Design the feeler that tells a window cleaning robot it has reached the open edge of a pane. One stands in each corner, upright to the glass, and slides in a fixed sleeve. Heights are from the glass, with the feeler at rest on it.

- Sleeve: lower end at 4.2 mm, bore 6.85 mm there and 6.5 mm at its ceiling at 20.5 mm. A 3.25 mm hole leads on through the ceiling to 22.5 mm.
- A roller round the sleeve leaves 12.6 mm of width at its lower end.
- Spring: 6.0 mm outside, 0.4 mm wire, 11 mm long when fitted under the ceiling, pressing with about 1.1 N.
- Travel: 2.8 mm down past an edge, 0.8 mm up, with a stop at each end.
- When the robot backs up, the glass's edge must lift the feeler again.
- Optocoupler: slot 3.0 mm wide, open downward, from 31.6 to 35.4 mm. Dark on glass, clear when dropped.
- Wet glass, which must not be scratched.
- 200,000 a year.

Everything here is round about one axis, so the feeler is a single shape of revolution, moulded in black PBT with the parting through that axis. The clip's groove then needs no slide.

The tip has a 2 mm radius, to slide without scratching. It runs into a cone of 30 degrees. After a drop of 2.8 mm the glass's edge meets the cone 5.4 mm from the axis, so the head's radius is 5.8 mm. It still passes inside the roller.

The head's top lies at 3.4 mm and meets the sleeve after 0.8 mm of lift. A 2.3 mm groove at 25.3 mm takes a standard clip, which lands on the sleeve's top after 2.8 mm of drop.

A 6.4 mm land guides the lower end and carries the spring at 9.5 mm; the 3 mm stem guides the upper end. Above it a 1.8 mm flag reaches 34.2 mm, 2.6 mm into the slot. Dropped, it ends at 31.4 mm, just below it.

PA6 won't do on wet glass: soaked, it grows by 2% or more. The clip would then sit 25.8 mm above the tip and allow a drop of 3.3 mm, but the cone would end at 3.1 mm, so the glass's edge would catch the head's upright rim and couldn't lift the feeler. Fully raised, the flag would also strike the slot's ceiling, by 0.2 mm. The material is therefore PBT, coloured with carbon black. That grows by about 0.1%, which adds only 0.03 mm to the drop: at 2.83 mm the edge still meets the cone, which ends at 3.04 mm, and the raised flag stays 0.4 mm below the slot's ceiling. The black stops the optocoupler's infrared light, which uncoloured plastic lets through.

The part in CadQuery (millimetres):

```python
"""Probe, moulded in PBT with carbon black: PA6 would swell too far on wet glass."""

import math
import cadquery as cq

SLEEVE_BORE = 6.6
SLEEVE_Z = 4.2
ARM_TOP = 22.5
PROBE_DROP, PROBE_RISE, PROBE_HEAD, PROBE_STEM, PROBE_LAND_Z, PROBE_TOP = 2.8, 0.8, 11.6, 3.0, 9.5, 34.2
PROBE_TIP_R, PROBE_RAMP = 2.0, 30.0
CLIP, CLIP_Z = (2.3, 6.0, 0.6), ARM_TOP + PROBE_DROP  # DIN 6799


def tan(degrees):
    return math.tan(math.radians(degrees))


def polar(radius, degrees):
    return radius * math.cos(math.radians(degrees)), radius * math.sin(math.radians(degrees))


def make_probe():
    """Its round tip slides on the glass, its cone lifts it back over the glass's edge, and its top darkens the optocoupler.."""
    head, head_z, land, stem, groove = PROBE_HEAD / 2, SLEEVE_Z - PROBE_RISE, SLEEVE_BORE / 2 - 0.1, PROBE_STEM / 2, CLIP[0] / 2
    tip = cq.Vector(0, PROBE_TIP_R)
    mid = tip + cq.Vector(*polar(PROBE_TIP_R, PROBE_RAMP / 2 - 90))
    ramp = tip + cq.Vector(*polar(PROBE_TIP_R, PROBE_RAMP - 90))
    clip_top, flag_z = CLIP_Z + CLIP[2] + 0.05, CLIP_Z + 3
    return (
        cq.Workplane("XZ")
        .moveTo(0, 0)
        .threePointArc((mid.x, mid.y), (ramp.x, ramp.y))
        .polyline([(head, ramp.y + (head - ramp.x) * tan(PROBE_RAMP)), (head, head_z), (3, head_z), (2.2, head_z + 0.5), (2.2, PROBE_LAND_Z - 2.6),
                   (land, PROBE_LAND_Z - 1.8), (land, PROBE_LAND_Z), (stem, PROBE_LAND_Z), (stem, CLIP_Z), (groove, CLIP_Z), (groove, clip_top), (stem, clip_top),
                   (stem, flag_z), (0.9, flag_z + 1), (0.9, PROBE_TOP - 0.2), (0.7, PROBE_TOP), (0, PROBE_TOP)], includeCurrent=True)
        .close()
        .revolve(360, (0, 0), (0, 1))
    )


result = make_probe()
```
